- Lid over a mains wiring bay, and screen against a hot plate at 160 °C above it. Datum: chuck axis, underside of the lid at z = 0.
- Rests on a housing rim, 131 mm inside and 137 mm outside, and on four M3 standoffs at (±38, ±46).
- A heater block, 44 × 90 mm, rises through it and must not touch.
- On the block's −X face a cut-out's flange, 0.9 mm thick, reaches through this plane over y = ±3.6.
- Carries a plastic cover from four M3 screws at 73 mm radius, at 45°: 0.2 kg, and 10 N up or down at 90 mm radius.
- Hot plate: underside at z = 7, 78 mm radius, flat side at x = 74.5. Chips falling past its edge must miss the lid.
- 20 per year.

Bright annealed stainless reflects the plate's radiant heat and needs no coating. The sheet is 1 mm thick and flat, so one laser cut finishes it.

The outline follows the hot plate 1 mm inside its edge: 77 mm radius with a flat at x = 73.5. Chips that drop past the plate therefore miss it. That still leaves 2.3 mm of metal outside the cover's screw holes.

The window is 45.6 × 91.6 mm, which keeps 0.8 mm of air round the block and leaves little opening into the mains bay. A notch 12 mm wide reaches 2 mm out from the block's −X face and clears the cut-out's flange. Eight holes of 3.4 mm take the M3 screws. Where it lies on the rim, the sheet hands its heat to the housing.

The part in CadQuery (millimetres):

```python
"""Heat shield."""

import math

import cadquery as cq

CLEAR = {2.5: 2.9, 3: 3.4, 4: 4.5}  # clearance holes
PLATEN_D, FLAT_X = 156, 74.5
STANDOFF_X = 38
STANDOFF_Y = 46
BLOCK_W = 44
BLOCK_L = 90
SHIELD_T, SHIELD_INSET, WINDOW_GAP = 1, 1, 0.8
WINDOW_NOTCH = (4, 12)  # clears the cut-out's flange
BOSS_R = 73


def flatted_disc(radius, flat_x, thickness):
    half_flat = math.sqrt(radius**2 - flat_x**2)
    return (
        cq.Workplane("XY")
        .moveTo(flat_x, -half_flat)
        .threePointArc((-radius, 0), (flat_x, half_flat))
        .close()
        .extrude(thickness)
    )


window = (
    cq.Workplane("XY")
    .rect(BLOCK_W + 2 * WINDOW_GAP, BLOCK_L + 2 * WINDOW_GAP)
    .extrude(SHIELD_T)
    .edges("|Z")
    .fillet(WINDOW_GAP)
)
notch = (
    cq.Workplane("XY")
    .center(-BLOCK_W / 2, 0)
    .rect(*WINDOW_NOTCH)
    .extrude(SHIELD_T)
    .edges("|Z")
    .fillet(WINDOW_GAP)
)

shield = (
    flatted_disc(PLATEN_D / 2 - SHIELD_INSET, FLAT_X - SHIELD_INSET, SHIELD_T)
    .cut(window)
    .cut(notch)
    .faces(">Z")
    .workplane(origin=(0, 0, 0))
    .rarray(2 * STANDOFF_X, 2 * STANDOFF_Y, 2, 2)
    .hole(CLEAR[3])
    .faces(">Z")
    .workplane(origin=(0, 0, 0))
    .polarArray(BOSS_R, 45, 360, 4)
    .hole(CLEAR[3])
)

result = shield
```
